Datum: middle of a belt pulley; distances run along the axis toward a gear motor, in mm.
- Drives the pulley that aims a robotic fish's tail fin, and is also half of the tail's hinge.
- Pulley: 16 wide, 10 H6 bore with a flat 4 from the axis, pressed on during assembly.
- Hinge lug with a 12 mm plain bush, centred at 14; its flange ends at 20.5.
- Lip seal for a 14 shaft, from 22 to 29.
- Ball bearings of 15 bore, at 30.5 to 37.5 and 69 to 74.
- Motor shaft: 8 mm, with a 3 mm key, from 70 to the motor's face at 90.
- Loads: torque 5.5 N m; belt 360 N at the pulley; hinge up to 650 N at the lug.
- Sea water up to the seal, dry beyond. 5 a year.

One end of this shaft lives in sea water and must not rust under a seal, so I turn it from stainless 316. The seal's 14 mm land is ground and hard-chromed against wear.

Diameters rise from both ends to a 17.5 mm collar between the bearings. Each bearing slides on from its own end and stops at the right place.

With belt and hinge pulling the same way, the end of the land sees 360 x 29 + 650 x 15 = 20.2 N m, which is 75 MPa on 14 mm. Yield is 205.

The pulley's seat is ground to 10.015 mm for a press fit, with a flat for the torque. An M5 thread in the tip lets a stud draw the pulley on, so nobody hammers on the bearings. At the other end an 8 mm socket, 16.5 mm deep with a spark-eroded keyway, takes the motor's shaft directly and saves a coupling.

The model, in build123d:

```python
"""Drive spindle."""

from collections import namedtuple
from build123d import *

UP = (0, 0, 1)
PITCH = {3: 0.5, 4: 0.7, 5: 0.8, 6: 1, 8: 1.25, 12: 1, 15: 1}  # ISO threads; M12 and M15 are fine
LEAD_IN = 0.5
SLIP = 0.04
Motor = namedtuple("Motor", "d gearbox can encoder hood boss boss_h shaft shaft_l key pcd thread")  # key: width, height over the shaft, from, to
FIN_MOTOR = Motor(32, 43, 43, 10, 22, 21, 3.5, 8, 20, (3, 1.2, 5.5, 15.5), 26, 3)
B6902 = (15, 28, 7, 19.2)
KEYWAY_DEPTH = {3: 1.4, 4: 1.8, 6: 2.8}
POD_LEAD_IN = 0.3
POD_SEAL = (14, 28, 7)
POD_BEARING_Z = (30.5, 69)
SPINDLE_D = 12
SPINDLE_COLLAR = 17.5
SPINDLE_TOP = 85.5
SOCKET_Z = 69
SOCKET_KEYWAY = 12
HINGE_SHIM, HINGE_PLAY = (12, 18, 0.5), 0.1  # a DIN 988 shim in the hinge's other half, picked from 0.2 to 0.8 to leave the hinge that end play
HUB_H = 39
YOKE_BUSH = (14, 10, 20, 1)
PULLEY_SEAT = 10.015
FIN_FLAT = 4
DRAW_THREAD = (5, 10)
PULLEY_W = 16


def facing(at, way):
    """A place whose z axis points that way."""
    return Location(Plane(origin=at, z_dir=way))


def block(x, y, z, mode=Mode.ADD):
    """A box between two values on each axis; one number stands for a centred width."""
    (x0, x1), (y0, y1), (z0, z1) = (sorted(v) if isinstance(v, tuple) else (-v / 2, v / 2) for v in (x, y, z))
    with Locations((x0, y0, z0)):
        Box(x1 - x0, y1 - y0, z1 - z0, align=Align.MIN, mode=mode)


def boss(points, way, d, length, mode=Mode.ADD):
    with Locations(*[facing(p, way) for p in points]):
        Cylinder(d / 2, length, align=(Align.CENTER, Align.CENTER, Align.MIN), mode=mode)


def holes(points, way, d, depth, mouth=0):
    """Holes that start at the points; mouth is the diameter of a 90 degree lead-in or countersink."""
    boss(points, way, d, depth, Mode.SUBTRACT)
    if mouth:
        with Locations(*[facing(p, way) for p in points]):
            Cone(mouth / 2, d / 2, (mouth - d) / 2, align=(Align.CENTER, Align.CENTER, Align.MIN), mode=Mode.SUBTRACT)


def tapped_holes(points, way, size, depth):
    """Blind threads, drilled two pitches deeper."""
    holes(points, way, size, depth)
    holes(points, way, size - PITCH[size], depth + 2 * PITCH[size])


def half_section(*steps):
    """A turned outline from (diameter, z) or (diameter, z, chamfer) corners."""
    corners, points = [Vector(s[0] / 2, 0, s[1]) for s in steps], []
    for k, (corner, step) in enumerate(zip(corners, steps)):
        neighbours = (corners[k - 1], corners[(k + 1) % len(steps)])
        points += [corner + (n - corner).normalized() * step[2] for n in neighbours] if len(step) > 2 else [corner]
    return Face(Wire.make_polygon(points))


def keyway_top(shaft, width):
    """How far a hub's keyway reaches from the axis."""
    return shaft / 2 + KEYWAY_DEPTH[width]


HINGE_SHOULDER, DRIVE_SHOULDER = ((HUB_H + HINGE_PLAY) / 2 + between for between in (HINGE_SHIM[2], YOKE_BUSH[3]))
POD_LAND_END = POD_BEARING_Z[0] - 1.5  # the seal's land is ground and hard-chromed from the shoulder up


def spindle(shoulder, *tip):
    """The shaft from the shoulder for the hinge lug's bush on: seal land, bearing seats, collar and the keyed socket for the motor's shaft; tip gives the corners before it."""
    low, high, land, seat, width = POD_BEARING_Z[0] + B6902[2], POD_BEARING_Z[1], POD_SEAL[0], B6902[0], FIN_MOTOR.key[0]
    revolve(half_section(*tip, (SPINDLE_D - SLIP, shoulder), (land, shoulder, POD_LEAD_IN), (land, POD_LAND_END), (seat, POD_LAND_END + 1), (seat, low), (SPINDLE_COLLAR, low), (SPINDLE_COLLAR, high),
                         (seat, high), (seat, SPINDLE_TOP, LEAD_IN), (FIN_MOTOR.shaft, SPINDLE_TOP, LEAD_IN), (FIN_MOTOR.shaft, SOCKET_Z), (0, SOCKET_Z)), Axis.Z)
    block(width, (-keyway_top(FIN_MOTOR.shaft, width), 0), (SPINDLE_TOP - SOCKET_KEYWAY, SPINDLE_TOP), Mode.SUBTRACT)


tip = -PULLEY_W / 2
with BuildPart() as shaft:
    spindle(DRIVE_SHOULDER, (0, tip), (PULLEY_SEAT, tip, 1), (PULLEY_SEAT, -tip), (SPINDLE_D - SLIP, -tip, POD_LEAD_IN))
    block(SPINDLE_D, (FIN_FLAT, SPINDLE_D), PULLEY_W, Mode.SUBTRACT)
    tapped_holes([(0, 0, tip)], UP, *DRAW_THREAD)

result = shaft.part
```
